Left half of a toy's spring-motor housing. Places are (mm ahead of the seam, mm above the floor); depths run left from the middle plane.

- Spring: 0.1 × 4 mm strip, kept coiled within 12.5 mm round the arbor. Its outer end, a hook, anchors here against 50 N mm.
- Turning in it: 1.5 mm arbor (0.57, 24.95) and crankshaft (0, 16.8).
- Held by it: 1 mm pins at (−6.13, 16.8) and (−5.21, 12.5), a 1.5 mm pin at (0, 33.7).
- A 0.3 mm plate lies on it at depth 0.3. The right half follows, ends 5.6 mm right of the middle, and must stay on without loose hardware.
- A leg slides past at depth 6.0; its eccentric starts at 5.7 and sweeps 4 mm round the crankshaft.
- It sits unfastened in a tin trunk, inside 20.9 mm deep and 24.9 mm wide with 10.45 mm rounded sides, from 8.25 mm up. Domed shoulders start at 37.7 mm; the front one falls 0.15 mm per mm forward.
- 50,000 a year.

One moulding has to be spring barrel, bearing block and mount. Acetal suits it, since steel shafts run in it with only a drop of oil. It parts at the rim and needs no slides; walls are 1 mm with 0.5° draft.

A ring 1 mm thick forms the 12.5 mm pocket, 4.3 mm deep for the 4 mm strip. A gap of about 1.3 mm breaks it, and one side of the gap is a round nose for the hook, which pulls with about 9 N.

The shafts get 1.56 mm holes; pins are pressed into bores slightly under size. Four 1.5 mm pegs pass through plate and right half, and are staked into 2.4 mm heads, so no screws are needed.

The tray is 20 mm from front to back, so its rounded edges lie against the trunk. A sloping yoke bears in the shoulders, and two ribs reach the side wall. Outside, a 0.3 mm raised ring of 8.4 mm bore and pads guide the leg while the eccentric turns clear inside.

The part in CadQuery (millimetres):

```python
"""Motor case. The left half: the spring's pocket, and the pegs that locate the cover and are staked over it.

X runs forward from the seam, Y up from the floor and Z to the right of the middle plane, so depths to the left are negative.
"""

import math
import cadquery as cq


def polar(radius, angle, centre=(0, 0)):
    return centre[0] + radius * math.cos(math.radians(angle)), centre[1] + radius * math.sin(math.radians(angle))


TIN = 0.25
UNDERSIDE = 8
TRUNK_R, CHEST, CHEST_DROOP = 10.7, 37.7, 0.15  # the trunk rounds into the shoulders above CHEST, sooner in front
TRUNK_FLAT = 2  # half the flat on chest and back
MAIN_MODULE = 0.4
ESCAPE_MODULE = 0.3
SPREAD = 0.43
WHEEL_TEETH, PINION_TEETH = 32, 8  # both stages
CRANK_AT = (0, 16.8)
GUIDE_AT = (0, 33.7)
TO_ARBOR, TO_ESCAPE = 86, 180  # directions from the crank
PALLET_LEAN, PALLET_SPAN = 12, 4.4  # the pallet lies under the escape wheel, a little ahead
CENTRES = (WHEEL_TEETH + PINION_TEETH) / 2 + SPREAD
ARBOR_AT = polar(MAIN_MODULE * CENTRES, TO_ARBOR, CRANK_AT)
ESCAPE_AT = polar(ESCAPE_MODULE * CENTRES, TO_ESCAPE, CRANK_AT)
PALLET_AT = polar(PALLET_SPAN, 270 + PALLET_LEAN, ESCAPE_AT)
SHAFT_D = 1.5
PIN_D = 1
RUNNING = 0.06
SLIP = 0.05
END_PLAY = 0.15
TOUCH = 0.02
TIGHT = 0.04  # the plain press fits
LENGTH_ROOM = 0.3  # in a blind seat, for the length tolerance of an ISO 2338 pin
LEAD_IN, WIDE_LEAD_IN, DRAFT, FLOOR_R = 0.2, 0.3, 0.5, 0.3
CASE_SIDE, CASE_FRONT, CASE_TOP, CASE_R, EDGE_R, WALL = 5.6, 10, 37.1, 3, 0.6, 1
CASE_BOTTOM = UNDERSIDE + TIN + SLIP
YOKE_AT, YOKE_R = 32, 1.5  # its corners bear so many degrees up the inside of the shoulders
STAY_AT, STAY_L, STAY_T, STAY_R = (7.7, 27.8), 7.5, 1.2, 0.5  # ribs that centre the motor in the trunk
TRACK_D, PAD_H = 8.4, 0.3  # the leg slides on a ring round the eccentric and on pads at the three pins
POCKET_D, HOOK_AT, HOOK_GAP = 12.5, 45, 20  # the gap in its wall, in degrees
BOSS_D, PIN_BOSS_D, PIN_SEAT_L, ROOM_R = 3.3, 2.8, 2.4, 0.5
PEG_D, PEGS = 1.5, [(-8.1, 33.9), (8.1, 33.9), (8.1, 11.5), (-8.1, 21.8)]
STAKE_D, STAKE_H, STAKE_R = 2.4, 0.8, 0.5  # a peg's head as staked
STRIP_W = 4
INSIDE = CASE_SIDE - WALL
SPRING_PLANE = END_PLAY - INSIDE
PARTING = SPRING_PLANE + STRIP_W + END_PLAY
RETAINER_D = 5.4


def at_x(x, centre, reach):
    """The point at x that is reach away from centre, above it or (negative reach) below it."""
    return x, centre[1] + math.copysign(math.sqrt(reach ** 2 - (x - centre[0]) ** 2), reach)


def at_y(y, centre, reach):
    """The point at y that is reach away from centre, in front of it or (negative reach) behind it."""
    return centre[0] + math.copysign(math.sqrt(reach ** 2 - (y - centre[1]) ** 2), reach), y


def belt(rounds, z, inset=0):
    """A smooth closed wire, counterclockwise along arcs (centre, radius) and their tangents. Hollow arcs have negative radii."""
    rounds = [(centre, radius - inset) for centre, radius in rounds]
    following = rounds[1:] + rounds[:1]
    normals = []
    for (here, radius), (there, next_radius) in zip(rounds, following):
        bearing = math.atan2(there[1] - here[1], there[0] - here[0])
        lean = math.acos(round((radius - next_radius) / math.dist(here, there), 12))
        normals.append(math.degrees(bearing - lean))
    edges = []
    for i, ((centre, radius), (there, next_radius)) in enumerate(zip(rounds, following)):
        start, end = normals[i - 1], normals[i]
        turn = (end - start) % 360 if radius > 0 else -((start - end) % 360)
        first, middle, last = [(*polar(radius, angle, centre), z) for angle in (start, start + turn / 2, end)]
        edges.append(cq.Edge.makeThreePointArc(cq.Vector(*first), cq.Vector(*middle), cq.Vector(*last)))
        corner = (*polar(next_radius, end, there), z)
        if math.dist(last, corner) > TOUCH:
            edges.append(cq.Edge.makeLine(cq.Vector(*last), cq.Vector(*corner)))
    return cq.Wire.assembleEdges(edges)


def drafted(rounds, start, end):
    """A prism along Z that narrows from start to end, to leave its mould."""
    inset = abs(end - start) * math.tan(math.radians(DRAFT))
    return cq.Solid.makeLoft([belt(rounds, start), belt(rounds, end, inset)], True)


def edges_at(part, z):
    return part.edges().filter(
        lambda edge: abs(edge.BoundingBox().zmin - z) < TOUCH and abs(edge.BoundingBox().zmax - z) < TOUCH
    )


def bore(part, places, z, diameter, depth=None):
    """Holes with a lead-in at their mouths."""
    mouth = cq.Workplane("XY", origin=(0, 0, z))
    return part.copyWorkplane(mouth).pushPoints(places).cskHole(diameter, diameter + 2 * LEAD_IN, 90, depth)


# the case, and the yoke on top of it, which carries the shells by their shoulders
yoke_x, yoke_y = polar(CASE_FRONT - YOKE_R, YOKE_AT, (0, CHEST))
yoke_front, yoke_back = (yoke_x, yoke_y - CHEST_DROOP * (yoke_x + YOKE_R)), (-yoke_x, yoke_y)
corner_x, low, foot = CASE_FRONT - CASE_R, CASE_BOTTOM + CASE_R, CASE_TOP - CASE_R
neck_x, neck_y = at_x(yoke_x + YOKE_R + WALL, (corner_x, foot), CASE_R + WALL)
footprint = [
    ((-corner_x, low), CASE_R),
    ((corner_x, low), CASE_R),
    ((corner_x, foot), CASE_R),
    ((neck_x, neck_y), -WALL),
    (yoke_front, YOKE_R),
    (yoke_back, YOKE_R),
    ((-neck_x, neck_y), -WALL),
    ((-corner_x, foot), CASE_R),
]
yoke_room = [
    ((-yoke_x, CASE_TOP + ROOM_R), ROOM_R),
    ((yoke_x, CASE_TOP + ROOM_R), ROOM_R),
    (yoke_front, YOKE_R - WALL),
    (yoke_back, YOKE_R - WALL),
]

# The ring round the spring is tied to the crank's boss and to two posts.
# It ends in a round nose, over which the spring is hooked.
back_top, front_top, front_low, back_low = PEGS
boss_r, outer_r = BOSS_D / 2, POCKET_D / 2 + WALL
reach, ring_reach = boss_r + ROOM_R, outer_r + ROOM_R
side_x = CASE_FRONT - WALL - ROOM_R
bottom_y, top_y = CASE_BOTTOM + WALL + ROOM_R, CASE_TOP - WALL - ROOM_R
hook, nose = [polar(outer_r - WALL / 2, end, ARBOR_AT) for end in (HOOK_AT, HOOK_AT + HOOK_GAP)]
back_room = [
    ((-reach, top_y), ROOM_R),
    (at_y(top_y, back_top, reach), ROOM_R),
    (back_top, -boss_r),
    (at_x(-side_x, back_top, -reach), ROOM_R),
    (at_x(-side_x, back_low, reach), ROOM_R),
    (back_low, -boss_r),
    (at_y(back_low[1] + reach, ARBOR_AT, -ring_reach), ROOM_R),
    (ARBOR_AT, -outer_r),
    (at_x(-reach, ARBOR_AT, ring_reach), ROOM_R),
]
main_room = [
    ((-corner_x, low), CASE_R - WALL),
    (at_y(bottom_y, front_low, -reach), ROOM_R),
    (front_low, -boss_r),
    (at_x(side_x, front_low, reach), ROOM_R),
    (at_x(side_x, front_top, -reach), ROOM_R),
    (front_top, -boss_r),
    (at_y(top_y, front_top, -reach), ROOM_R),
    ((reach, top_y), ROOM_R),
    (at_x(reach, ARBOR_AT, ring_reach), ROOM_R),
    (ARBOR_AT, -outer_r),
    (nose, -WALL / 2),
    (ARBOR_AT, POCKET_D / 2),
    (hook, -WALL / 2),
    (ARBOR_AT, -outer_r),
    (at_x(reach, ARBOR_AT, -ring_reach), ROOM_R),
    (CRANK_AT, -boss_r),
    (at_x(-reach, ARBOR_AT, -ring_reach), ROOM_R),
    (ARBOR_AT, -outer_r),
    (at_y(back_low[1] - reach, ARBOR_AT, -ring_reach), ROOM_R),
    (back_low, -boss_r),
    (at_x(-side_x, back_low, -reach), ROOM_R),
]

# a tray with five posts and the yoke above it
tray = cq.Workplane(obj=drafted(footprint, PARTING, -CASE_SIDE))
tray = edges_at(tray, -CASE_SIDE).fillet(EDGE_R)
for room in (main_room, back_room, yoke_room):
    tray = tray.cut(cq.Workplane(obj=drafted(room, PARTING, -INSIDE)))
bosses = (
    cq.Workplane("XY", origin=(0, 0, -INSIDE))
    .pushPoints([ESCAPE_AT, PALLET_AT])
    .circle(PIN_BOSS_D / 2)
    .extrude(PARTING + INSIDE, taper=DRAFT)
)
tray = tray.union(bosses)
tray = edges_at(tray, -INSIDE).fillet(FLOOR_R)

# its edges nest in the trunk, and two stays reach the trunk's side
stay_end = TRUNK_FLAT + STAY_R + math.sqrt((TRUNK_R - TIN - STAY_R) ** 2 - (STAY_AT[0] + STAY_T / 2 - STAY_R) ** 2)
for x in (STAY_AT[0], -STAY_AT[0]):
    stay = [((x, STAY_AT[1] + end * (STAY_L - STAY_T) / 2), STAY_T / 2) for end in (-1, 1)]
    tray = tray.union(cq.Workplane(obj=drafted(stay, -CASE_SIDE, -stay_end)))
tray = edges_at(tray, -stay_end).fillet(STAY_R)

# the track and the pads
track_r = TRACK_D / 2 + WALL
track = []
for place in (ESCAPE_AT, PALLET_AT):
    span, far = math.dist(CRANK_AT, place), track_r + ROOM_R
    bearing = math.degrees(math.atan2(place[1] - CRANK_AT[1], place[0] - CRANK_AT[0]))
    spread = math.degrees(math.acos((far ** 2 + span ** 2 - reach ** 2) / (2 * far * span)))
    track += [
        (CRANK_AT, track_r),
        (polar(far, bearing - spread, CRANK_AT), -ROOM_R),
        (place, boss_r),
        (polar(far, bearing + spread, CRANK_AT), -ROOM_R),
    ]
pads = (
    cq.Workplane("XY", origin=(0, 0, -CASE_SIDE))
    .add(belt(track, -CASE_SIDE))
    .toPending()
    .moveTo(*CRANK_AT)
    .circle(TRACK_D / 2)
    .moveTo(*GUIDE_AT)
    .circle(RETAINER_D / 2)
    .extrude(-PAD_H)
)
tray = tray.union(pads)
outside = tray.faces().filter(lambda face: abs(face.Center().z + CASE_SIDE) < TOUCH).vals()
border = max(outside, key=lambda face: face.Area()).outerWire().Edges()
tray = (
    edges_at(tray, -CASE_SIDE)
    .filter(lambda edge: not any(edge.isSame(other) for other in border))
    .fillet(LEAD_IN)
)

# the spring's way in, and the holes
way_in = cq.Solid.makeCone(
    POCKET_D / 2 - WIDE_LEAD_IN,
    POCKET_D / 2 + WIDE_LEAD_IN,
    2 * WIDE_LEAD_IN,
    cq.Vector(*ARBOR_AT, PARTING - 2 * WIDE_LEAD_IN),
)
case = tray.cut(cq.Workplane(obj=way_in))
case = bore(case, [ESCAPE_AT, PALLET_AT], PARTING, PIN_D - TIGHT / 2, PIN_SEAT_L + LENGTH_ROOM)
case = bore(case, [CRANK_AT], PARTING, SHAFT_D + RUNNING)
case = bore(case, [GUIDE_AT], PARTING, SHAFT_D - TIGHT)
case = bore(case, [ARBOR_AT], -INSIDE, SHAFT_D + RUNNING)

# the pegs and their staked heads
pegs = (
    cq.Workplane("XY", origin=(0, 0, PARTING))
    .pushPoints(PEGS)
    .circle(PEG_D / 2)
    .extrude(CASE_SIDE - PARTING, taper=DRAFT)
)
heads = (
    cq.Workplane("XY", origin=(0, 0, CASE_SIDE))
    .pushPoints(PEGS)
    .circle(STAKE_D / 2)
    .extrude(STAKE_H)
    .faces(">Z")
    .edges()
    .fillet(STAKE_R)
)
case = case.union(pegs).union(heads)

result = case
```
